- Sliding catch that holds a circuit breaker on a 35 x 7.5 mm hat rail. It snaps over the rail's upper lip by itself and is lifted with a screwdriver from the front.
- Datum: top edge of the case's rail recess, in the plane of the rail's front face, at mid-width. H is up, B back, in mm.
- The rail lip is 1 thick. Nothing may reach beyond B 5.5.
- Case groove: B 0.4 to 3.3, 15.8 wide, with a floor at H 2.25. Below the floor only a gap 8.6 wide is open; it runs on up through the groove's back wall, over the whole height.
- The groove's roof at H 23.05 has an exit 12.4 wide. The case ends at H 24.85.
- A spring 2.8 across pushes down from a fixed post, 2.6 wide and 1.5 high, with its underside at H 14.85. It is 9 long at rest and gives 5.5 N.
- Two 1.6 key holes in the case, at H 6.35 and 4.3 to each side, must be covered at rest and open when lifted.
- The driver may pull with 50 N at the end of travel.
- 1,000,000 a year; -25 to 60 °C.

Acetal slides without grease and springs back after a hard pull, so the clip is one injection moulding, 2.6 mm thick in a 2.9 mm groove.

- **Catch:** it reaches 2.1 mm behind the lip, and a ramp of about 45° lifts the clip as the breaker is pushed on.
- **Travel:** 2.2 mm, just enough to clear the catch. Shoulders 14 mm wide then meet the groove's roof.
- **Key holes:** set 2.2 mm below those in the case. At rest the 1.6 mm holes do not overlap at all; lifted, they line up.
- **Driver's loop:** 6.6 mm wide, above the case's end. Its bar is 1.6 mm high, and 50 N gives 50 × 6.6 / 8 / 1.11 = 37 MPa.
- **Shoulders:** 0.8 mm of each bears on the case, so the pull gives 25 / (0.8 × 2.6) = 12 MPa.
- **Spring:** it lies in a 3.2 mm window through the clip, on a 1.7 mm stud.

The model, in CadQuery:

```python
"""Rail clip. Y is the height above the case's lower end, Z points to the front and the front face lies at Z = 0.

From the brief's datum, H = Y - 60.15 and B = 0.6 - Z.
"""

import math

import cadquery as cq

HEIGHT = 85
MID = HEIGHT / 2
WALL = 1.2
END_WALL = 1.8
POLE = 4.3  # pole centres and case seams, each side of the middle
RECESS = 35.3
LIP_SLOT = 1.25
LIP_ROOT = 1.1
FOOT_UNDER = 61.2
RAIL_TOP = MID + RECESS / 2
CAL_Y = 66.5
KEY_HOLE = 1.6
CLIP_FRONT, CLIP_T, CLIP_HALF, CLIP_TOP, CLIP_TRAVEL, CLIP_SEAT, POST_Y = 0.6, 2.6, 6, 90.2, 2.2, 66, 75
CLIP_REACH = 2.1

foot, ear, nose = FOOT_UNDER + WALL, HEIGHT - END_WALL - CLIP_TRAVEL, POLE - 0.2
half = [(nose, FOOT_UNDER), (nose, foot), (CLIP_HALF, foot), (CLIP_HALF, ear - 2), (CLIP_HALF + 1, ear - 2), (CLIP_HALF + 1, ear),
        (CLIP_HALF, ear), (CLIP_HALF, HEIGHT), (4.8, CLIP_TOP)]
clip = (
    cq.Workplane("XY")
    .polyline(half + [(-x, y) for x, y in half[::-1]])
    .close()
    .extrude(-CLIP_T)
    .edges("|Z and >Y")
    .fillet(2)
)

# eye for a screwdriver
eye = (
    cq.Workplane("XY", origin=(0, HEIGHT + 2.5, 0))
    .rect(6.6, 2.2)
    .extrude(-CLIP_T)
    .edges("|Z")
    .fillet(0.6)
)
eye_r = 2
eye_x = math.sqrt(eye_r**2 - 0.2**2)
eye_round = (
    cq.Workplane("XY")
    .moveTo(-eye_x, HEIGHT + 2)
    .threePointArc((0, HEIGHT + 2.2 - eye_r), (eye_x, HEIGHT + 2))
    .close()
    .extrude(-CLIP_T)
)
clip = clip.cut(eye).cut(eye_round)

# spring window
window = (
    cq.Workplane("XY", origin=(0, (CLIP_SEAT + POST_Y + 2) / 2, 0))
    .rect(3.2, POST_Y + 2 - CLIP_SEAT)
    .extrude(-CLIP_T)
)
clip = clip.cut(window)

# The calibration key passes only while the clip is lifted
key_holes = (
    cq.Workplane("XY")
    .pushPoints([(s * POLE, CAL_Y - CLIP_TRAVEL) for s in (-1, 1)])
    .circle(KEY_HOLE / 2)
    .extrude(-CLIP_T)
)
clip = clip.cut(key_holes)

clip = clip.union(
    cq.Workplane("XY", origin=(0, CLIP_TOP - 1, -CLIP_T))
    .box(4, 1.45, CLIP_T / 2, centered=(True, False, False))
)

# Lead-in and catch for the upper lip of the EN 60715 rail
lip, tip = CLIP_FRONT - LIP_SLOT, RAIL_TOP - CLIP_REACH
catch = (
    cq.Workplane("YZ")
    .polyline([(FOOT_UNDER + 1, 0), (RAIL_TOP, 0), (RAIL_TOP, CLIP_FRONT - LIP_ROOT), (tip, lip), (tip, -CLIP_T / 2),
               (RAIL_TOP + 0.5, lip - 3.5), (FOOT_UNDER + 1, lip - 3.5)])
    .close()
    .extrude(nose, both=True)
)
clip = clip.union(catch)

# A round stud, rooted a little behind the spring seat
stud = (
    cq.Workplane("XZ", origin=(0, CLIP_SEAT - 0.2, -CLIP_T / 2))
    .circle(0.85)
    .extrude(-(1.5 + 0.2))
)
clip = clip.union(stud)

result = clip
```
